Eight suction cups hang from the robot's fork, each on its own bracket, so we need 480 brackets a year.

The bracket mounts on the side of an aluminium profile 80 mm high. The profile has two lengthwise slots there, 20 and 60 mm above its underside, which take M6 slot nuts. The cup's sprung stem stands upright beside the profile. It has an M16 thread, a 22 mm hexagon collar that bears from below, and a 24 mm nut on top that a spanner must reach. The thread ends 24 mm above the stem's seat, and the plunger with its air fitting rises to 62 mm. Its seat should be level with the profile's underside. Allow for 250 N, up or down, on the stem.

Fitters will slide the cups along to suit other pallets. Pallets are at 80 °C.

An angle does it: one leg on the profile, one under the stem's nut. I cut it by laser from 4 mm S235 with all its holes and bend it once, which is cheap at 480 a year.

The upright leg is 80 mm high, as tall as the profile, and has a 6.6 mm hole at each slot. Two screws 40 mm apart stop it from turning, and loosening them lets it slide. Both sit straight behind the stem and its air fitting, which leave only 14 to 15 mm in front of a socket head, and the short leg of a 5 mm key is 28 mm long. I therefore fix the bracket with hexagon-head screws, ISO 4017 M6 × 16 on plain washers, which a 10 mm open spanner turns from the side. Past the 1.6 mm washer and the 4 mm leg they reach 10.4 mm into the slot, which is 12.2 mm deep.

The stem's hole is 16.5 mm and lies 32 mm out. The nut's corners then stay 18 mm from the profile, clear of the bend and of the lower screw's head. The foot ends at 54 mm, 22 mm past the stem, so the collar has full support.

The weakest section is the upright at the lower screw. There 250 N at 30 mm gives 7.5 N m over (50 - 6.6) × 4² / 6 = 116 mm³, or 65 MPa. S235 takes that, so the bracket needs no gusset at 50 mm wide.

The part in build123d (millimetres):

```python
"""Cup bracket. Its back, y = 0, lies on the profile, whose underside is at z = 0."""

from types import SimpleNamespace as Sizes
from build123d import *

CLEAR = {3: 3.4, 4: 4.5, 5: 5.5, 6: 6.6, 8: 9, 10: 11, 12: 13.5, 16: 17.5}
PROFILE = Sizes(wide=40, high=80, slot=8, lip=4.5, deep=12.2, room=20, core=6.8, r=3, skin=2, sink=13.5)  # 40 x 80, slot 8
BEAM_Z = 1328
SLOT_ZS = (-PROFILE.wide / 2, PROFILE.wide / 2)
ANGLE = Sizes(thick=4, bend=4, wide=50, high=80, foot=54, out=32, hole=16.5, z=1288)
UP = (0, 0, 1)
RIGHT = (1, 0, 0)
FRONT = (0, -1, 0)
BACK = (0, 1, 0)
HANGING = (Align.CENTER, Align.CENTER, Align.MAX)
CUT = Mode.SUBTRACT


def at(x=0, y=0, z=0, up=UP, along=None):
    """A place whose z axis points along up."""
    return Location(Plane((x, y, z), x_dir=along or (BACK if up[0] else RIGHT), z_dir=up))


def holes(d, depth, places):
    with Locations(*places):
        Cylinder(d / 2, depth, align=HANGING, mode=CUT)


def outline(*points, mode=Mode.ADD):
    """A polygon in the open sketch, through its corners as given."""
    area = sum(a[0] * b[1] - b[0] * a[1] for a, b in zip(points, points[1:] + points[:1]))
    Polygon(*(points if area > 0 else points[::-1]), align=None, mode=mode)


def angle_face(thick, bend, leg_x, leg_y):
    """The edge of a sheet bent square: its outer corner at the origin, its legs along +x and +y."""
    with BuildSketch() as edge:
        outline((0, 0), (leg_x, 0), (leg_x, thick), (thick, thick), (thick, leg_y), (0, leg_y))
        fillet(edge.vertices().sort_by_distance((thick, thick, 0))[0], bend)
        fillet(edge.vertices().sort_by_distance((0, 0, 0))[0], bend + thick)
    return edge.sketch


a = ANGLE
with BuildPart() as bracket:
    extrude(Plane.YZ * angle_face(a.thick, a.bend, a.foot, a.high), amount=a.wide / 2, both=True)
    holes(a.hole, a.thick, [at(0, a.out, a.thick)])
    holes(CLEAR[6], a.thick, [at(0, 0, BEAM_Z + z - a.z, FRONT) for z in SLOT_ZS])  # for hexagon heads: the stem leaves no room for a key

result = bracket.part
```
